A ball-bearing wheel stands beside an upright steel tab and carries part of a van door's weight along a track. This part is its fixed, level axle. Distances are measured from the tab's face on the wheel's side.

- Tab: 3.42 mm thick, rounded to a 9.5 mm radius about a 6 mm hole.
- Bearing: 6 mm bore, 19 mm outside, 6 mm wide, centred 12 mm out. Its inner ring is 10.2 mm across, and nothing may touch the shields or outer ring.
- The inner ring must be held both ways and must not turn.
- The wheel's far face is 16.5 mm out; the axle must not stand beyond it.
- Load: 150 N square to the axle at the bearing's centre, with no yield at 1.5 times that.
- The bearing must not be damaged when the axle is fixed to the tab or the wheel to the axle.
- Rain and road salt.
- 50,000 a year.

Two joints are needed, and the bearing should feel neither. The pin is therefore riveted to the tab first, with its collar supported, and the wheel goes on afterwards.

The collar is 13 mm across and 4.4 mm deep, and seats against the tab. A 6 mm neck passes through to a 10.5 mm rivet head. Even if the neck took all the bending, the stress would be 150 × 12 / 21.2 mm³ = 85 MPa.

Beyond the collar a 10 mm shank is chamfered to a 9 mm shoulder, so it meets only the inner ring. The seat is turned to 5.96 mm, which leaves a slip fit after zinc plating. The end is drilled 4.2 mm so that it rolls outward without swelling the seat. The rolled lip is 8 mm across, clamps the ring against the shoulder and ends 15.8 mm out, inside the wheel.

C10C suits both the heading and the riveting. Shank, seat and hollow are then turned in one chucking.

CAD program (CadQuery, mm):

```python
"""Centre pin, as riveted to the tab and rolled over beyond the bearing. The level axle is drawn along z: the tab's face on the wheel's side is at z = 0, and the wheel lies towards -z."""

from math import radians, tan
import cadquery as cq

sheet = 3.42
centre_hole_d = 6
tyre_drop = 12  # from the tab's face on the wheel's side to the bearing's centre
bearing_bore = 6
bearing_w = 6
rivet_d, rivet_h = 10.5, 1.5
collar_d, collar_h, shank_d = 13, 4.4, 10
rings, ring_pitch, ring_r, ring_depth = 4, 0.8, 0.4, 0.1  # fine turned rings on the shank
shoulder_d = 9  # abutment for the 626 bearing, clear of its shield
seat_d = bearing_bore - 0.04  # f8 once plated: a slip fit in the 626's inner ring, which stands still and is clamped
hollow_d, point_angle = 4.2, 140  # the end is drilled, so that it rolls over without swelling the seat
spread_d, spread_h, spread_r = 8, 0.8, 0.6  # the rolled lip
edge_r = 0.4  # small corner radii
shoulder_drop = tyre_drop - bearing_w / 2
point_h = hollow_d / 2 / tan(radians(point_angle / 2))

# collar and shank
pin = cq.Workplane("XY").circle(collar_d / 2).extrude(-collar_h).faces("<Z").edges().fillet(edge_r)
pin = pin.union(cq.Workplane("XY").circle(shank_d / 2).extrude(-shoulder_drop))
pin = (
    pin.edges("%CIRCLE")
    .filter(lambda e: abs(e.radius() - shank_d / 2) < 1e-4)
    .edges(">Z")
    .fillet(edge_r)
)
pin = pin.faces("<Z").edges().chamfer((shank_d - shoulder_d) / 2)

for k in range(rings):
    ring = (
        cq.Workplane("XZ")
        .moveTo(shank_d / 2 + ring_r - ring_depth, -collar_h - (k + 1) * ring_pitch)
        .circle(ring_r)
        .revolve(360, (0, 0, 0), (0, 1, 0))
    )
    pin = pin.cut(ring)

# bearing seat and rolled lip
seat_end = -shoulder_drop - bearing_w
seat = cq.Workplane("XY", origin=(0, 0, -shoulder_drop)).circle(seat_d / 2).extrude(-bearing_w)
lip = cq.Workplane("XY", origin=(0, 0, seat_end)).circle(spread_d / 2).extrude(-spread_h)
hollow = (
    cq.Workplane("XZ")
    .polyline([
        (0, seat_end - spread_h),
        (hollow_d / 2, seat_end - spread_h),
        (hollow_d / 2, seat_end),
        (0, seat_end + point_h),
    ])
    .close()
    .revolve(360, (0, 0, 0), (0, 1, 0))
)
pin = pin.union(seat).union(lip).cut(hollow)
pin = pin.faces("<Z").edges().fillet(spread_r)

# rivet through the tab
pin = pin.union(cq.Workplane("XY").circle(centre_hole_d / 2).extrude(sheet))
pin = pin.union(cq.Workplane("XY", origin=(0, 0, sheet)).circle(rivet_d / 2).extrude(rivet_h))
pin = pin.faces(">Z").edges().fillet(edge_r / 2)

result = pin
```
